This vessel holds 13 litres of hot acid (sulphuric, hydrochloric or nitric, and hydrogen peroxide) at up to 180 °C for cleaning wafers, and must give nothing off into it. Heights are from the board it stands on, which has a recess 92 mm across and 18 mm deep in its centre. A heater layer 4 mm thick covers the vessel's outside, within insulation of 300 mm bore, and passes 13 kW/m²; its floor part needs a flat seat from 45 to 122 mm radius, and two sensors touch the underside within 22 mm of the axis. The basket is 250 mm across and 180 mm high. A suction pipe stops 2 mm above the lowest point, on the axis, and may leave 50 ml. Drips fall from a 300 mm deck opening. The rim sits in a ring of 335 mm bore, top face at 288.5 mm, with 3 mm of seal between. Yearly need: 100.

Quartz glass suits both the acids and the heat. Across a 5 mm wall, 13 kW/m² makes a difference of 43 K, yet quartz expands so little that this stresses it by only about 1 MPa.

The bore is 279.4 mm and the outside 289.4 mm, which leaves room for the heater layer. The inside of the floor falls 3.5 mm to a centre well 3 mm deep, so about 9 ml stays under the pipe. The underside is flat between the well and the 22 mm corner radius, where the heater lies. The well's own flat base takes the sensors.

The rim flares at 20° to 329 mm across, catches the drips and slopes them back. Its crest stands 0.5 mm above the ring.

A glass lathe closes and flares the vessel from tube, then it is fire polished and annealed. That asks for round corners and a nearly even thickness; the floor varies from about 4.5 mm at the well's sloping edge to 8 mm.

The part in build123d (millimetres):

```python
"""Crucible. Its z = 0 lies 31.5 mm below the top of the board that it stands on."""

from math import cos, pi, radians, sin, tan
from build123d import *

BORE, QUARTZ = 279.4, 5  # wall
QUARTZ_R = BORE / 2 + QUARTZ
FLOOR_Z, WELL_R, WELL_RIM_R, WELL_DEPTH = 35.5, 36, 42, 3
WELL_Z = FLOOR_Z - WELL_DEPTH
FLOOR_DISH, KNUCKLE = 3.5, 22  # drains to the well; kept shallow over a flat seat for the foil
LIP_R, LIP_Z, LIP_SLOPE, LIP_BEND, LIP_EDGE = 165, 309, radians(20), 10, 2  # its crest is 0.5 above the flange
LIP_END = LIP_Z + (LIP_R - QUARTZ_R) * tan(LIP_SLOPE)
CRUCIBLE_OUTSIDE = [  # r, z and corner radius
    (0, WELL_Z), (WELL_R, WELL_Z, 2 * QUARTZ), (WELL_RIM_R, FLOOR_Z, QUARTZ), (QUARTZ_R, FLOOR_Z, KNUCKLE),
    (QUARTZ_R, LIP_Z, LIP_BEND), (LIP_R, LIP_END)]
CRUCIBLE_INSIDE = [
    (0, WELL_Z + QUARTZ), (WELL_R, WELL_Z + QUARTZ, QUARTZ), (WELL_RIM_R, FLOOR_Z + QUARTZ, 2 * QUARTZ),
    (BORE / 2, FLOOR_Z + QUARTZ + FLOOR_DISH, KNUCKLE - QUARTZ),
    (BORE / 2, LIP_Z + QUARTZ * tan(pi / 4 - LIP_SLOPE / 2), LIP_BEND + QUARTZ),
    (LIP_R - QUARTZ * sin(LIP_SLOPE), LIP_END + QUARTZ * cos(LIP_SLOPE))]


def contour(corners):
    return FilletPolyline(*[c[:2] for c in corners], radius=[c[2] for c in corners[1:-1]])


def crucible_section():
    """Half section: centre well, dished floor, wall and flared lip."""
    with BuildSketch() as section:
        with BuildLine():
            contour(CRUCIBLE_OUTSIDE)
            contour(CRUCIBLE_INSIDE)
            for end in 0, -1:
                Line(CRUCIBLE_OUTSIDE[end], CRUCIBLE_INSIDE[end])
        make_face()
        fillet(section.vertices().sort_by(Axis.X)[-2:], LIP_EDGE)
    return section.sketch


with BuildPart() as crucible:
    with BuildSketch(Plane.XZ):
        add(crucible_section())
    revolve()

result = crucible.part
```
